This is the body of a sports bottle: it holds 700 ml of still drink up to 80 °C at 0.2 bar, shows its level, looks matt blue, weighs at most 100 g and stands in a cup holder 85 mm across and 80 mm deep. Heights count from the lid's lower edge, which may lie up to 224 mm above the floor: the neck is 51.4 mm across with its mouth at +16.6 mm, and carries a right-hand thread 53.9 mm over the crest, 4 mm pitch, two turns, starting at +4.5 mm, with a 0.9 mm crest and 25° flanks; a gasket lip of 50 mm mean diameter presses on the mouth, a basket 42.2 mm across hangs down to −25 mm, and a swinging latch comes to rest on the shoulder at −2.5 mm, about 31 mm from the axis. The maker needs 200,000 a year and has no preform tooling.

The level must show and the mass is limited, so the material is copolyester with a 1.4 mm wall, about 86 g. The 80 °C drink calls for a heat-resistant blowing grade, with a glass transition of 100 °C or more; common PETG, also a copolyester, softens at about 80 °C and won't do. Hoop stress at 0.2 bar is only 0.02 × 39 / 1.4 = 0.6 MPa.

Without preforms, the body is blown from an extruded tube in two halves. The outside, including the coarse thread, takes the mould's shape; the bore doesn't. The neck wall may reach 2.4 mm, which still leaves 46.6 mm for the 42.2 mm basket. The mouth is trimmed flat for the gasket. A half-clear matt lacquer colours the body and stops short of the neck.

The body is 195 mm high to the lid's edge and 78 mm at its widest, so it drops into the holder with 3.5 mm a side. A waist of about 66 mm, 130 mm up, gives the hand a grip. The base is pushed up 4 mm in the middle, so the bottle stands on a ring and doesn't rock on a bulged centre. All body corners are rounded to let the tube stretch evenly.

The model, in FreeCAD:

```python
"""Bottle."""

from math import radians, sin, tan

import FreeCAD as App
import Part
from FreeCAD import Vector

BODY_R, BELLY_R, HEEL_R, FOOT_R, WAIST_R, SHOULDER_R = 39, 38.8, 38.6, 35.2, 32.6, 30.5
HEEL_Z, BELLY_Z, WAIST_Z, CREASE_Z, CHEST_Z, SHOULDER_Z = 9, 88, 130, 149, 178.5, 194
BODY_WALL, PUSH_UP, PUSH_UP_R = 1.4, 4, 22  # the neck may come out up to 1 thicker inside: nothing fits its bore
LID_Z = 195  # the skirt's edge; all heights of the neck and lid count from here
NECK_R, MOUTH_Z = 25.7, 16.6
PITCH, TURNS, THREAD_Z, THREAD_R = 4, 2, 4.5, 26.95  # the maker's own 54 x 4 neck finish
CREST, FLANK = 0.9, 25


def thread(root_r, crest_r, crest_w, z, turns):
    """A right-hand ridge that starts on +x at height z."""
    half = crest_w / 2 + (crest_r - root_r) * tan(radians(FLANK))
    path = Part.makeHelix(PITCH, PITCH / 2, crest_r)
    path.translate(Vector(0, 0, z))
    profile = Part.makePolygon([
        Vector(root_r, 0, z - half),
        Vector(crest_r, 0, z - crest_w / 2),
        Vector(crest_r, 0, z + crest_w / 2),
        Vector(root_r, 0, z + half),
        Vector(root_r, 0, z - half),
    ])
    turn = Part.Wire(path).makePipeShell([profile], True, True)
    return [
        turn.rotated(Vector(0, 0, 0), Vector(0, 0, 1), 180 * k).translated(Vector(0, 0, k * PITCH / 2))
        for k in range(2 * turns)
    ]


def bottle_form(top):
    """The bottle's outside, without its thread, up to the height top."""
    corners = [(PUSH_UP_R / 2, PUSH_UP, 30), (PUSH_UP_R + 3, 0, 8), (FOOT_R, 0, 6), (HEEL_R, HEEL_Z, 25),
               (BELLY_R, BELLY_Z, 100), (WAIST_R, WAIST_Z, 10), (BODY_R, CREASE_Z, 10), (BODY_R, CHEST_Z, 58), (SHOULDER_R, SHOULDER_Z, 3),
               (NECK_R, LID_Z - 0.6, 2)]
    points = [Vector(0, 0, PUSH_UP), *[Vector(r, 0, z) for r, z, _ in corners], Vector(NECK_R, 0, top)]
    edges = []
    start = points[0]
    for i, (_, _, radius) in enumerate(corners, 1):
        corner = points[i]
        back = (points[i - 1] - corner).normalize()
        ahead = (points[i + 1] - corner).normalize()
        half_angle = back.getAngle(ahead) / 2
        length = radius / tan(half_angle)
        middle = corner + (back + ahead).normalize() * (radius / sin(half_angle) - radius)
        arc_start, arc_end = corner + back * length, corner + ahead * length
        edges.append(Part.LineSegment(start, arc_start).toShape())
        edges.append(Part.Arc(arc_start, middle, arc_end).toShape())
        start = arc_end
    edges += Part.makePolygon([start, points[-1], Vector(0, 0, top), points[0]]).Edges
    return Part.Face(Part.Wire(edges)).revolve(Vector(0, 0, 0), Vector(0, 0, 1), 360)


def neck_thread():
    return thread(NECK_R - 0.3, THREAD_R, CREST, LID_Z + THREAD_Z, TURNS)


form = bottle_form(LID_Z + MOUTH_Z)
mouth = max(form.Faces, key=lambda face: face.CenterOfMass.z)
bottle = form.makeThickness([mouth], -BODY_WALL, 0.0001, True).fuse(neck_thread())

result = bottle
Part.show(result)
```
